A mobile robot has three controls in its back: reset button, main switch and charging socket. They must stay put, wired, when a dealer takes the back cover off. Design what carries them from the column inside.

Datum is the column's flat back, at the middle control's height. The column has M4 threads in a 4 mm wall, 89 mm above and below that point. The controls sit one above the other at 48 mm pitch. Each needs a 22.3 mm hole in a panel, has a 3 mm front flange and a 27 mm nut behind, and reaches 28 mm back from the panel's front. The flanges' faces must lie 47 mm from the column, flush with the cover, whose inside is at 44.5 mm. Cross bars limit the height to 110 mm each way. Allow for a 100 N push on any control. 100 a year, indoors.

The panel's front must lie at 47 - 3 = 44 mm from the column. A strip bent to a hat reaches that in one piece, with its feet on the column, and needs no tool of its own at 100 a year. I choose 5052-H32 because it bends without cracking; the inside radii are 3 mm, equal to the thickness.

The weakest section is across the middle hole, where 44 - 22.3 = 21.7 mm of width remains. Taking the top as a simple beam of 147 mm, 100 N gives 3.7 N m and, at 3 mm thick, about 113 MPa. The alloy yields near 190, and the stiff legs help further.

Inside, the hat is 144 mm long, so the outer nuts keep 8 mm from the legs. The controls end 16 mm short of the column, which leaves room for the wires to turn. The feet end 97 mm from the middle, inside the cross bars, with one M4 hole each.

The model, in build123d:

```python
"""Control bracket. It carries the controls from the column's back, so that the housing's back comes off without a lead.

It is drawn lying down: the column's back is z = 0, z points away from the column, and x points up from the middle control."""

from collections import namedtuple
from build123d import *

Z = Vector(0, 0, 1)
CUT = Mode.SUBTRACT
CLEAR = {2: 2.4, 3: 3.4, 4: 4.5, 5: 5.5, 6: 6.6, 8: 9}
HOUSING_REAR = 335
STOP_BRACKET_W = 44
STOP_BRACKET_T = 3
STOP_HOLE = 22.3  # IEC 60947-5-1 panel hole
FITTING_H = 3
CONTROL_PITCH = 48
CONTROL_HALF = 72
CONTROL_SCREW = 89
CONTROL_END = 97
CONTROLS = {"Reset button": CONTROL_PITCH, "Main switch": 0, "Charge socket": -CONTROL_PITCH}
CONTROL_FACE = HOUSING_REAR - FITTING_H
COLUMN_Y = 220
COLUMN_DEPTH = 68
COLUMN_BACK = COLUMN_Y + COLUMN_DEPTH


def aim(point, way):
    return Plane(point, z_dir=way).location


def on_z(z, spots, centre=(0, 0)):
    return [(centre[0] + x, centre[1] + y, z) for x, y in spots]


def both(half):
    """A whole outline from its right half."""
    return [*half, *[(-x, y) for x, y in reversed(half)]]


Hole = namedtuple("Hole", "at out d depth mouth blind")
hole_table = []  # every hole of the pieces built so far, as a drawing would list them


def boss(points, way, d, length, lead=0, mode=Mode.ADD):
    """Round bosses that rise along way, with a lead-in at the tip."""
    up = (Align.CENTER, Align.CENTER, Align.MIN)
    with Locations(*[aim(p, way) for p in points]):
        Cylinder(d / 2, length - lead, align=up, mode=mode)
        if lead:
            with Locations((0, 0, length - lead)):
                Cone(d / 2, d / 2 - lead, lead, align=up, mode=mode)


def holes(points, out, d, depth, mouth=0, blind=False):
    """Holes in a face that looks along out, countersunk to the diameter mouth."""
    hole_table.extend(Hole(Vector(p), out, d, depth, mouth, blind) for p in points)
    boss(points, -out, d, depth, mode=CUT)
    if mouth:
        with Locations(*[aim(p, -out) for p in points]):
            Cone(mouth / 2, d / 2, (mouth - d) / 2, align=(Align.CENTER, Align.CENTER, Align.MIN), mode=CUT)


def outline(points, radius=0, mode=Mode.ADD):
    """A polygon in the current sketch."""
    area = sum(a[0] * b[1] - a[1] * b[0] for a, b in zip(points, points[1:] + points[:1]))
    points = points if area > 0 else points[::-1]
    face = Face(Wire.make_polygon(points))
    add(face.fillet_2d(radius, face.vertices()) if radius else face, mode=mode)


def round_at(sketch, points, radius):
    """Rounds the sketch's corners that lie nearest to the points."""
    fillet([sketch.vertices().sort_by_distance((*p, 0))[0] for p in points], radius)


def hat(plane, half, high, end, width, t):
    """A strip bent to a hat, so wide and high inside, with its feet reaching out to end."""
    with BuildSketch(plane) as side:
        outline(both([(half, high), (half, 0), (end, 0), (end, t), (half + t, t), (half + t, high + t)]))
        round_at(side, both([(half, 0), (half + t, high + t)]), 2 * t)
        round_at(side, both([(half, high), (half + t, t)]), t)
    extrude(side.sketch, width / 2, both=True)


CONTROL_BRACKET_H = CONTROL_FACE - STOP_BRACKET_T - COLUMN_BACK

with BuildPart() as bracket:
    hat(Plane.XZ, CONTROL_HALF, CONTROL_BRACKET_H, CONTROL_END, STOP_BRACKET_W, STOP_BRACKET_T)
    holes([(x, 0, CONTROL_BRACKET_H) for x in CONTROLS.values()], -Z, STOP_HOLE, STOP_BRACKET_T)
    holes(on_z(0, both([(CONTROL_SCREW, 0)])), -Z, CLEAR[4], STOP_BRACKET_T)

result = bracket.part
```
